Above the robot in our tea kiosk we need a light-coloured ceiling that hides the wiring loft. Coordinates in mm from the cabinet's centre, x right, y back.

Skins' inner faces: x ±848.5, y ±648.5, front corners radius 118.5. It rests on a front member (y −648.5 to −608.5, x −684 to 688), a right member (x 808.5 to 848.5, y −488 to 608) and the top edge of a wall of 2 mm sheet (x −449, y −86 to 606, with a return along y −89 to x −570), all level.

Posts 40 square pass at (708, −628.5), (±828.5, −508), (±828.5, 628.5) and (−387, −293); one 40 × 20 at (−704, −638.5).

From below hang a 0.9 kg lamp at (−400, −445), screws 440 × 230, and two 0.15 kg cameras at (600, −520) and (720, −380), screws 66 apart in x; each has a lead at its centre. Looms pass at (320, 520) and (490, −565), display cables at (−320, −270). 100 a year.

It carries little but itself, so the question is sag, not strength. I take flat DC01, 1.5 mm, laser cut and painted light.

Between the wall and the right member it spans about 1256 mm. As a plain strip it would hang down visibly. Welded at its edges it would act as a membrane instead: the sag would be the cube root of 3qL⁴/64Et, about 3.5 mm, if the edges held still. They don't: the membrane pulls with qL²/8f, about 6.5 N on each mm of edge, and the wall's 2 mm sheet bends under that. A give d of only 1 mm lets it sag √(3Ld/8), about 22 mm. So the bare sheet would hang down visibly, at worst by the plain strip's 63 mm (5qL⁴/384EI). Two steel tubes 40 × 20 × 2 therefore lie flat on top, stitch welded to it from x −840 to 840, at y −50 and 460. Under their own weight and their share of the sheet, about 0.09 N/mm, they sag about 1 mm, and the sheet between its supports about 3 mm. The 400 mm left of the wall has no support at its outer edge and alone would droop about 6 mm under its own weight (qL⁴/8EI). The same two tubes reach over the wall and carry it: their free ends stay within 1 mm of level, and the sheet between them sags about 2 mm. A folded lip along that edge would not cure it, as nothing holds the lip's ends.

The outline stays 0.5 mm inside the skins, and 3 mm beside the front corners. Most posts pass notches with 0.5 mm a side, the middle one a window with 0.3 mm. Looms get 60 mm holes; the lamp, cameras and display cables get 24 mm holes, all for rubber bushes. Lamp and cameras are held by tapping screws in 3.3 mm pilots.

CAD program (CadQuery, mm):

```python
"""Ceiling."""

import cadquery as cq

TAPPING_PILOT = 3.3  # for tapping screws of 4.2 in steel sheet
HALF_W = 850
HALF_D = 650
CORNER_R = 120
SKIN = 1.5
SHEET = 2
TUBE, TUBE_WALL = 40, 2
POST_DEPTH = 20
IN_X, IN_Y = HALF_W - SKIN, HALF_D - SKIN
SIDE_X, REAR_Y = IN_X - TUBE / 2, IN_Y - TUBE / 2  # centre lines of the outer tubes
POST_X = -704
FRONT_UPRIGHT_X = 708
SIDE_UPRIGHT_Y = -508
CORNER_LEG = 24
SEAM_X = HALF_W - CORNER_R - CORNER_LEG
DISPLAY_X = -387
DISPLAY_BACK = -315
LAMP_X = -400
LAMP_Y = -445
LAMP_SCREWS = [(x, y) for x in (-220, 220) for y in (-115, 115)]
CAMERAS, CAMERA_PITCH = ((600, -520), (720, -380)), 66
BRIDGE_Y = (300, 500)
RISER_X = 320
DUCT_Y = BRIDGE_Y[1] + TUBE / 2
PORT = 60
SMALL_PORT = 24
CEILING_PORTS = ((RISER_X, DUCT_Y), (490, -565), (-320, -270), (LAMP_X, LAMP_Y), *CAMERAS)
STIFFENER_Y, STIFFENER_END = (-50, 460), 840  # tubes on top, which reach over the wall and the right member

UPRIGHTS = [(FRONT_UPRIGHT_X, -REAR_Y), *((s * SIDE_X, y) for y in (SIDE_UPRIGHT_Y, REAR_Y) for s in (-1, 1))]
WINDOW_POST = (POST_X, POST_DEPTH / 2 - IN_Y)
DISPLAY_POST = (DISPLAY_X, DISPLAY_BACK + SHEET + TUBE / 2)


def plan(inset):
    """The sheet, with its two front corners rounded."""
    return (
        cq.Workplane("XY")
        .box(2 * (HALF_W - inset), 2 * (HALF_D - inset), SKIN, centered=(True, True, False))
        .edges("|Z and <Y")
        .fillet(CORNER_R - inset)
    )


def upright_notches(sheet):
    sheet = sheet.pushPoints(UPRIGHTS).rect(TUBE + 1, TUBE + 1).cutBlind(SKIN)
    sheet = sheet.pushPoints([WINDOW_POST]).rect(TUBE + 1, POST_DEPTH + 1).cutBlind(SKIN)
    # strips along the front and the front ends of the sides
    for x0, x1, y0, y1 in (
        (SEAM_X - 50, HALF_W, -HALF_D, -IN_Y + 3),
        (IN_X - 3, HALF_W, -HALF_D, SIDE_UPRIGHT_Y),
    ):
        middles = [(s * (x0 + x1) / 2, (y0 + y1) / 2) for s in (-1, 1)]
        sheet = sheet.pushPoints(middles).rect(x1 - x0, y1 - y0).cutBlind(SKIN)
    return sheet


def make_ceiling():
    lamp_screws = [(LAMP_X + x, LAMP_Y + y) for x, y in LAMP_SCREWS]
    camera_screws = [(x + s * CAMERA_PITCH / 2, y) for x, y in CAMERAS for s in (-1, 1)]
    sheet = (
        upright_notches(plan(SKIN + 0.5))
        .pushPoints([DISPLAY_POST])
        .rect(TUBE + 0.6, TUBE + 0.6)
        .cutBlind(SKIN)
        .pushPoints(CEILING_PORTS[:2])
        .circle(PORT / 2)
        .cutBlind(SKIN)
        .pushPoints(CEILING_PORTS[2:])
        .circle(SMALL_PORT / 2)
        .cutBlind(SKIN)
        .pushPoints(lamp_screws + camera_screws)
        .circle(TAPPING_PILOT / 2)
        .cutBlind(SKIN)
    )
    for y in STIFFENER_Y:  # stitch welded; drawn with sharp corners
        middle = (y, SKIN + POST_DEPTH / 2)
        stiffener = (
            cq.Workplane("YZ")
            .workplane(offset=-STIFFENER_END)
            .center(*middle)
            .rect(TUBE, POST_DEPTH)
            .rect(TUBE - 2 * TUBE_WALL, POST_DEPTH - 2 * TUBE_WALL)
            .extrude(2 * STIFFENER_END)
        )
        sheet = sheet.union(stiffener)
    return sheet


result = make_ceiling()
```
